This vessel holds a liquid-damped compass card; the crossing of its gimbal axes is the datum. The card is 140 mm across, turns about the datum and tilts 10°, and its float then reaches 21 mm down. Its pivot, with 6 mm of M5 thread, stands on the floor 24 mm down. A 165 × 4 mm glass lies between 2 mm gaskets, its underside 21.6 mm up, below a 3 mm bezel, 188 mm across. Flanged bushes, 8 mm in diameter, sit port and starboard with their flanges seated 85.5 mm out, at 110 N each. A 136 × 2 mm diaphragm and a ballast weight, with six M4 screws on a 148 mm circle, close the underside. An M8 × 1 filler goes aft, a 3 mm lubber pointer forward, soldered in. Everything must turn inside a ring of 200 mm bore. Alcohol and water, -25 to +55 °C; non-magnetic; 100 yearly.

Three sealed openings and two bearing seats must line up, so I cast one piece in brass CC754S and turn its seal faces. Sand casting over a core suits 100 a year.

The inside is 154 mm across, 7 mm clear of the card all round, with a 4 mm wall. A belt of 86 mm radius thickens it at the axes. The bush holes stop 2.5 mm short of the liquid, so they cannot leak.

The rim is 184 mm across. With the bezel on, its corner comes about 99 mm from the datum, just inside the ring. Eight M4 threads hold the bezel. Each gasket has a 1.6 mm space, a 20 percent squeeze, and so has the diaphragm in its recess.

The floor is 6 mm thick, as long as the pivot's thread. Two 6 mm holes near its edge lead to a room 4 mm high above the diaphragm. They lie in line with the filler, so when it is filled with the filler on top, liquid goes in by one and air leaves by the other.

The model, in CadQuery:

```python
"""Bowl."""

import math
import cadquery as cq

PITCH = {2.5: 0.45, 4: 0.7, 5: 0.8, 6: 1, 8: 1.25, 10: 1}
BUSH_D = 8
BOWL_R, BOWL_WALL, BELT_R, BELT_BOTTOM, RIM_R, RIM_BOTTOM, FLOOR, FLOOR_T = 77, 4, 86, -9, 92, 14, -24, 6
GLASS_T = 4
GLASS_SEAT = 20
REBATE_R = 83
RUBBER_GAP = 1.6
RIM = GLASS_SEAT + GLASS_T + 2 * RUBBER_GAP
BEZEL_SCREWS = 8
BEZEL_SCREW_R = 87.5
BOWL_TAP = 9
ROOM_R = 62
ROOM_H = 4
DIAPHRAGM_R = 68
PASSAGE_D, PASSAGE_R = 6, 59  # two, in line with the filler: liquid enters by one and air leaves by the other
BOWL_BOTTOM = FLOOR - FLOOR_T - ROOM_H - RUBBER_GAP
WEIGHT_SCREWS = 6
WEIGHT_SCREW_R = 74
WEIGHT_TAP = 7.2
SPOT_R, SPOT_D, BUSH_SEAT = 85.5, 14, 5.5  # flats and bush seats on the belt; the bowl's filling, 0.78 litres of alcohol and water, 2 to 1, is not drawn
LUBBER_HOLE = 3


def turned(rows):
    """A solid of revolution."""
    profile = cq.Workplane("XZ").moveTo(*rows[0][:2])
    for before, (x, z, r), after in zip(rows, rows[1:], rows[2:] + rows[:1]):
        if r:
            # the corners are square, so the arc starts and ends r away from them
            corner = cq.Vector(x, z)
            start = corner + (cq.Vector(*before[:2]) - corner).normalized() * r
            end = corner + (cq.Vector(*after[:2]) - corner).normalized() * r
            profile = profile.lineTo(start.x, start.y).tangentArcPoint((end.x, end.y), relative=False)
        else:
            profile = profile.lineTo(x, z)
    return profile.close().revolve(360, (0, 0, 0), (0, 1, 0))


def radial(turn, radius):
    """A workplane on a round wall, turn degrees from aft, with its z axis pointing out."""
    s, c = math.sin(math.radians(turn)), math.cos(math.radians(turn))
    return cq.Workplane(cq.Plane(origin=(radius * s, -radius * c, 0), xDir=(c, s, 0), normal=(s, -c, 0)))


def tapped(places, d, depth):
    """Blind tapped holes under the places, drilled two pitches deeper."""
    thread = places.circle(d / 2).extrude(-depth)
    drill = places.circle((d - PITCH[d]) / 2).extrude(-(depth + 2 * PITCH[d]))
    return thread.union(drill)


BOWL_OUTSIDE = [(BOWL_R + BOWL_WALL, BOWL_BOTTOM, 0), (BOWL_R + BOWL_WALL, BELT_BOTTOM, 3), (BELT_R, BELT_BOTTOM, 1), (BELT_R, RIM_BOTTOM, 2),
                (RIM_R, RIM_BOTTOM, 1), (RIM_R, RIM, 0)]
BOWL_INSIDE = [(REBATE_R, RIM, 0), (REBATE_R, GLASS_SEAT, 0), (BOWL_R, GLASS_SEAT, 0), (BOWL_R, FLOOR, 3), (0, FLOOR, 0)]
BOWL_UNDER = [(DIAPHRAGM_R, BOWL_BOTTOM, 0), (DIAPHRAGM_R, BOWL_BOTTOM + RUBBER_GAP, 0), (ROOM_R, BOWL_BOTTOM + RUBBER_GAP, 1),
              (ROOM_R, FLOOR - FLOOR_T, 2), (0, FLOOR - FLOOR_T, 0)]

bowl = turned(BOWL_UNDER[::-1] + BOWL_OUTSIDE + BOWL_INSIDE)

top = cq.Workplane("XY", origin=(0, 0, RIM))
bezel_screws = top.polarArray(BEZEL_SCREW_R, 180 / BEZEL_SCREWS, 360, BEZEL_SCREWS)
bowl = bowl.cut(tapped(bezel_screws, 4, BOWL_TAP))

underside = cq.Workplane(cq.Plane(origin=(0, 0, BOWL_BOTTOM), xDir=(1, 0, 0), normal=(0, 0, -1)))
weight_screws = underside.polarArray(WEIGHT_SCREW_R, 0, 360, WEIGHT_SCREWS)
bowl = bowl.cut(tapped(weight_screws, 4, WEIGHT_TAP))

bowl = bowl.cut(cq.Workplane("XY").circle(5 / 2).extrude(100, both=True))
bowl = bowl.cut(cq.Workplane("XY").polarArray(PASSAGE_R, 90, 360, 2).circle(PASSAGE_D / 2).extrude(100, both=True))

for turn in range(0, 360, 90):
    bowl = bowl.cut(radial(turn, SPOT_R).circle(SPOT_D / 2).extrude(BOWL_WALL))
for turn in (90, -90):
    bowl = bowl.cut(radial(turn, SPOT_R).circle(BUSH_D / 2).extrude(-BUSH_SEAT))
    bowl = bowl.cut(radial(turn, SPOT_R).circle(BUSH_D / 2 - 0.1).extrude(-(BUSH_SEAT + 0.5)))
for turn, d in ((0, 8), (180, LUBBER_HOLE)):  # filler aft, lubber line forward
    bowl = bowl.cut(radial(turn, SPOT_R).circle(d / 2).extrude(-(SPOT_R - BOWL_R + 2)))

result = bowl
```
